- Lower arm of a knee-jointed lid stay. A spring opens the knee; this arm stops it just short of straight.
- Datum: knee pin, 5 mm, at (0, 0). Post pin, 5 mm, at (80, 0).
- The spring hooks on at (-31.3, -13.4) with a loop of 2.5 mm wire. It pulls 53 N with the lid open and 127 N shut, on an arm of about 22 mm round the knee; in between, the arm grows to 34 mm.
- The upper arm, 1.9 mm sheet, swings alongside, 2.3 mm away. At full opening it presents a straight edge at y 9, from x 24 to 42, and the knee must stop there.
- The knee swings through 101 degrees.
- Open air above water-based cleaner.
- 10,000 a year.

All three points lie in one plane, so this is a flat stamping with one bend. I use 1.9 mm DC01, in a progressive die, then zinc.

The arms are 18 mm wide round 5.3 mm holes. At the knee the shut spring gives 127 N x 22 mm = 2.8 N m, and partway up, where its arm is longer, up to 3.4 N m. The section through the hole has a modulus of about 100 mm³, so the stress is at most 34 N/mm².

For the stop I bend up a tab 18 mm wide, from x 24 to 42, with its inner face at y 9. It stands 10 mm high from the far face and so reaches right across the upper arm's edge, which lies 4.2 to 6.1 mm up. With the lid open the spring's 1.1 N m presses there at a mean 33 mm from the knee, about 34 N from the spring alone. The tab is on the opposite side from the spring, whose coils never pass it. Small radii at its root let it bend without tearing the arm.

CAD program (FreeCAD, mm):

```python
"""Stay crank. The spring pulls its tail until the tab meets the upper arm's edge, across the knee from the spring.
That is short of dead centre, so without the spring the lid falls.
Drawn about the knee pin as it stands when open, with x along the upper arm: the brief's x axis, from knee pin to post pin,
is turned KNEE_BEND (17 degrees) from this x toward y."""

import math

import FreeCAD as App
import Part
from FreeCAD import Vector

THICK = 1.9
BEND_R = 2
RELIEF = 1.5
CORNER_R = 3
EYE_R = 8
PIN_HOLE = 5.3
CRANK_L = 80
ARM_EDGE = 9
KNEE_BEND = 17
TAIL, TAIL_HEEL = (26, 22), 10  # the spring's hole, past the knee and ahead of it
STOP_FROM = 24
STOP_TO = 42
STOP_H = 10
STOP_ROOT_R = 1
STOP_ROOT = ARM_EDGE - BEND_R - RELIEF
STOP_LINE = [(STOP_ROOT, THICK / 2), (ARM_EDGE + THICK / 2, THICK / 2), (ARM_EDGE + THICK / 2, STOP_H)]


def bent(line, t, start, end):
    """A length of sheet with one square bend, whose mid-line lies in the YZ plane."""
    (root, level), (wall, _), (_, top) = line
    section = [(root, level - t / 2, 0), (wall + t / 2, level - t / 2, BEND_R + t), (wall + t / 2, top, 0),
               (wall - t / 2, top, 0), (wall - t / 2, level + t / 2, BEND_R), (root, level + t / 2, 0)]
    sheet = plate(section, end - start)
    # x, y, z of the section become y, z, x
    sheet.Placement = App.Placement(Vector(start, 0, 0), App.Rotation(Vector(1, 1, 1), 120))
    return sheet


def plate(outline, height):
    """A flat piece from (x, y, radius) corners."""
    points = [Vector(x, y, 0) for x, y, r in outline]
    corners = []
    for i, (x, y, r) in enumerate(outline):
        p = points[i]
        if not r:
            corners.append((p, None, p))
            continue
        u = (points[i - 1] - p).normalize()
        v = (points[(i + 1) % len(points)] - p).normalize()
        half = u.getAngle(v) / 2
        reach = r / math.tan(half)
        middle = p + (u + v).normalize() * (r / math.sin(half) - r)
        corners.append((p + u * reach, middle, p + v * reach))

    edges = []
    for i, (first, middle, last) in enumerate(corners):
        edges.append(Part.LineSegment(corners[i - 1][2], first).toShape())
        if middle is not None:
            edges.append(Part.Arc(first, middle, last).toShape())
    return Part.Face(Part.Wire(edges)).extrude(Vector(0, 0, height))


def punch(piece, places, d, reach=2 * THICK):
    """Round holes through one wall of the piece."""
    for x, y in places:
        piece = piece.cut(Part.makeCylinder(d / 2, 2 * reach, Vector(x, y, -reach)))
    return piece


TAIL_EYE = (-TAIL[0], -TAIL[1])


def on_crank(along, across=0):
    p = App.Rotation(Vector(0, 0, 1), KNEE_BEND).multVec(Vector(along, across, 0))
    return p.x, p.y


def crank_outline(tab, tab_r=0):
    stop = [(STOP_TO, STOP_ROOT, STOP_ROOT_R), (STOP_TO, tab, tab_r), (STOP_FROM, tab, tab_r), (STOP_FROM, STOP_ROOT, STOP_ROOT_R)]
    end, front, back = TAIL_EYE[0] - ARM_EDGE, TAIL_EYE[1] - ARM_EDGE, TAIL_EYE[1] + ARM_EDGE
    return [(end, front, EYE_R), (-TAIL_HEEL, front, 2 * EYE_R),
            *[(*on_crank(CRANK_L + ARM_EDGE, side * ARM_EDGE), EYE_R) for side in (-1, 1)],
            *[(*on_crank(along, across), r) for along, across, r in stop],
            (-EYE_R, EYE_R, EYE_R), (-EYE_R, back, CORNER_R), (end, back, EYE_R)]


stop = bent(STOP_LINE, THICK, STOP_FROM, STOP_TO)
top_corners = [e for e in stop.Edges if e.CenterOfMass.z > STOP_H - 0.01 and e.Length < 2 * THICK]
stop = stop.makeFillet(CORNER_R, top_corners)
stop = stop.rotated(Vector(0, 0, 0), Vector(0, 0, 1), KNEE_BEND)

crank = plate(crank_outline(ARM_EDGE - BEND_R), THICK).fuse(stop).removeSplitter()
crank = punch(crank, [(0, 0), on_crank(CRANK_L), TAIL_EYE], PIN_HOLE)

result = crank
Part.show(result)
```
